This is the front of a folding 17-inch screen lid: it frames the picture, carries the LCD module and closes the lid shell, 3,000 a year. From the picture's centre, in mm: the picture is 338 x 270, the glass 346 x 278, the module 358.5 x 296.5 x 10.3. A 1 mm foam gasket, pressed to 0.7, lies between module and bezel. Small brackets on the bezel's back hold the module by screws driven from the sides, 80 either way from centre and 7.7 behind the front face, with 5.6 heads. The shell is 387.6 wide inside and 21.8 deep from its back to the bezel's front face; the handle bar closes it at 165.8. From 146.5 up to the bar it widens to 413.6 inside, and the latch bolt crosses one of these corners. Three M3 screws come through each side of the shell, 12.5 behind the front face, at centre and 113 either way; the one nearest the hinges goes on into a thread in the hinge. Towards the hinges it is open-ended, stepping at 154 to a tongue 257.6 wide inside that ends at 187. Four 8 mm keys sit in the tongue at 166, 10 and 30 either side of centre, with a 3 mm lamp at 42 on the user's right; their board is screwed down at 52 either side. A cable in a 10 mm square neck leaves the tongue's end, 30 from centre on the user's left and 16.8 behind the face.

The window is 340 x 272 mm: 1 mm more than the picture on every side, and still 3 mm over the edge of the glass.

Frame and edges are one blank of 1 mm DC01 steel, turret punched, folded and powder coated, because a moulded or pressed frame this size needs a large tool. Flanges along the sides stiffen the narrow borders and lie inside the shell with 0.25 mm a side. Further flanges close the shell's open ends at the step and at the tongue. The edge at the handle bar stays flat, since the bar closes that end.

At the handle corners, where the shell widens, the plate runs out to 206.5 either side of centre, from 146.8 to 165.3. Kept at its width beside the picture, it would leave an opening of about 16 x 19 mm at each corner. The wider plate alone would leave each corner open towards the hinges, about 12 x 21 mm. A flange there would overlap the side flange in the blank, so a small angle of 1 mm steel, spot-welded to the plate's back before coating, closes it: its upright stands at 146.8, from 194 to 206.5 either side of centre, and 20.5 high, which ends 0.3 short of the shell's back, with a 1 mm chamfer on its outer corner there. Its foot reaches 16 mm towards the handle bar and stays clear of the latch bolt. Between the upright and the end of the side flange a relief 2.3 mm wide stays open.

The tongue flange's two corners at the shell's back have a 1 mm chamfer each. Square ones would cut 0.07 mm into the shell's 1.2 mm inside bends, and more once coated.

Each side flange has two 7 mm holes that let the module's 5.6 mm screw heads and a driver through. It also has two tapped collars and one plain hole for screws through the shell.

In the tongue are four 9 mm key holes, a 4 mm lamp hole and two holes for pressed standoffs that carry the key board. The cable's slot is open towards the shell's back, so a finished lead slides in.

The model, in CadQuery:

```python
"""Bezel, drawn where it lies in the console with the lid shut.

The picture's centre is at x = 0, y = 413. The front face is at z = 19.5 and looks towards -z;
the shell's back is towards +z, the hinges towards -y, and the user's left is +x.
"""

import math

import cadquery as cq

X, Y, Z = cq.Vector(1, 0, 0), cq.Vector(0, 1, 0), cq.Vector(0, 0, 1)
SIDES = (1, -1)
THIN, THICK = 1, 1.2  # sheet gauges; every inside radius is one thickness
FIT = 0.25  # room on each side of a coated piece that lies in another
RELIEF = 2
COLLAR_H = 1.1
CLINCH_M3 = 4.2
DEPTH = 580
HEIGHT = 42.5
NECK = 10
BUTTON_D = 8
BUTTON_HOLE, LAMP_HOLE = BUTTON_D + 1, 4
LID_X = 195
CHIN_X = 130
CHIN_Y = 226
NOTCH_Y = 259
WING_X = 208
WING_Y = 559.5
BEZEL_Z = 19.5
LID_IN, BAR_IN = HEIGHT - THICK, DEPTH - THICK
LID_SCREWS = (300, 413, 526)
LID_SCREW_Z = 32
BEZEL_X = LID_X - THICK - FIT
SCREEN_Y = 413
WINDOW = (340, 272)
FOAM_T = 1
LCD_Z = BEZEL_Z + THIN + 0.7 * FOAM_T
LCD_SCREWS, LCD_SCREW_Z = (SCREEN_Y - 80, SCREEN_Y + 80), LCD_Z + 6
MENU_X = (30, 10, -10, -30)
MENU_Y = 247
MENU_LAMP_X = -42
MENU_POSTS = (-52, 52)
LOOM_X = 30
LOOM_Z = LID_IN - NECK / 2
CORNER = 1  # chamfer that clears the shell's inside bends
ANGLE_X, ANGLE_FOOT = 194, 16
WELD = 0.05  # the welded angles are drawn this far into the plate, to make one solid


def flange(a, b, out, height, t):
    """An edge flange with its bend. a to b is the outside corner line; the plate ends 2 * t before it."""
    a, b, outer = cq.Vector(*a), cq.Vector(*b), 2 * t
    normal = Z.cross(out)
    mid_out = outer - outer * math.sqrt(0.5)
    mid_in = outer - (outer - t) * math.sqrt(0.5)
    return (
        cq.Workplane(cq.Plane(origin=a, xDir=out * -1, normal=normal))
        .moveTo(outer, 0)
        .threePointArc((mid_out, mid_out), (0, outer))
        .lineTo(0, height)
        .lineTo(t, height)
        .lineTo(t, outer)
        .threePointArc((mid_in, mid_in), (outer, t))
        .close()
        .extrude((b - a).dot(normal))
    )


t, bend, side, chin, rise = THIN, 2 * THIN, BEZEL_X, CHIN_X - THICK - 0.3, LID_IN - 0.3 - BEZEL_Z
wing, wing_y = WING_X - THICK - 0.3, WING_Y + 0.3  # the plate fills the shell's wider end

# the +x half of the plate's outline, from the hinge end to the handle bar
outline = [
    (chin, CHIN_Y + bend),
    (chin, NOTCH_Y + 3),
    (chin + RELIEF, NOTCH_Y + 3),
    (chin + RELIEF, NOTCH_Y + bend),
    (side - 3, NOTCH_Y + bend),
    (side - 3, NOTCH_Y + 3),
    (side - bend, NOTCH_Y + 3),
    (side - bend, WING_Y - RELIEF),
    (side - 3, WING_Y - RELIEF),
    (side - 3, wing_y),
    (wing, wing_y),
    (wing, BAR_IN - 0.5),
]
bezel = (
    cq.Workplane("XY", origin=(0, 0, BEZEL_Z))
    .polyline(outline + [(-x, y) for x, y in reversed(outline)])
    .close()
    .moveTo(0, SCREEN_Y)
    .rect(*WINDOW)
    .pushPoints([(x, MENU_Y) for x in MENU_X])
    .circle(BUTTON_HOLE / 2)
    .pushPoints([(MENU_LAMP_X, MENU_Y)])
    .circle(LAMP_HOLE / 2)
    .pushPoints([(x, MENU_Y) for x in MENU_POSTS])
    .circle(CLINCH_M3 / 2)
    .extrude(t)
)

tongue = flange((-chin, CHIN_Y, BEZEL_Z), (chin, CHIN_Y, BEZEL_Z), Y * -1, rise, t)
bezel = bezel.union(tongue.edges("|Y").chamfer(CORNER))

# the seat of a strain relief, open to the top
notch_z = LOOM_Z - NECK / 2
bezel = bezel.cut(
    cq.Workplane("XY", origin=(LOOM_X, CHIN_Y + t / 2, notch_z))
    .rect(NECK, t)
    .extrude(HEIGHT - notch_z)
)

for s in SIDES:
    bezel = bezel.union(
        flange((s * (chin + RELIEF), NOTCH_Y, BEZEL_Z), (s * (side - 3), NOTCH_Y, BEZEL_Z), Y * -1, rise, t)
    ).union(
        flange((s * side, NOTCH_Y + 3, BEZEL_Z), (s * side, WING_Y - RELIEF, BEZEL_Z), X * s, rise - THICK, t)
    )

    wall = cq.Workplane("YZ", origin=(s * side, 0, 0))
    # this screw goes on into the hinge
    hinge_hole = wall.pushPoints([(LID_SCREWS[0], LID_SCREW_Z)]).circle(3.4 / 2).extrude(-s * t)
    # extruded holes, tapped M3
    taps = [(y, LID_SCREW_Z) for y in LID_SCREWS[1:]]
    collars = wall.pushPoints(taps).circle((3 + t) / 2).extrude(-s * (t + COLLAR_H))
    tap_holes = wall.pushPoints(taps).circle(3 / 2).extrude(-s * (t + COLLAR_H))
    # the screen's screws pass here
    lcd_holes = wall.pushPoints([(y, LCD_SCREW_Z) for y in LCD_SCREWS]).circle(7 / 2).extrude(-s * t)

    bezel = bezel.union(collars).cut(tap_holes).cut(hinge_hole).cut(lcd_holes)

    # a small angle, spot-welded on before coating, closes the handle corner towards the hinges
    foot_z = BEZEL_Z + t - WELD
    upright = flange(
        (s * ANGLE_X, wing_y, foot_z), (s * wing, wing_y, foot_z), Y * -1, rise - t + WELD, t
    )
    upright = upright.edges("|Y and >X" if s == 1 else "|Y and <X").chamfer(CORNER)
    foot = (
        cq.Workplane("XY", origin=(s * (ANGLE_X + wing) / 2, wing_y + (bend + ANGLE_FOOT) / 2, foot_z))
        .rect(wing - ANGLE_X, ANGLE_FOOT - bend)
        .extrude(t)
    )
    bezel = bezel.union(upright.union(foot))

result = bezel
```
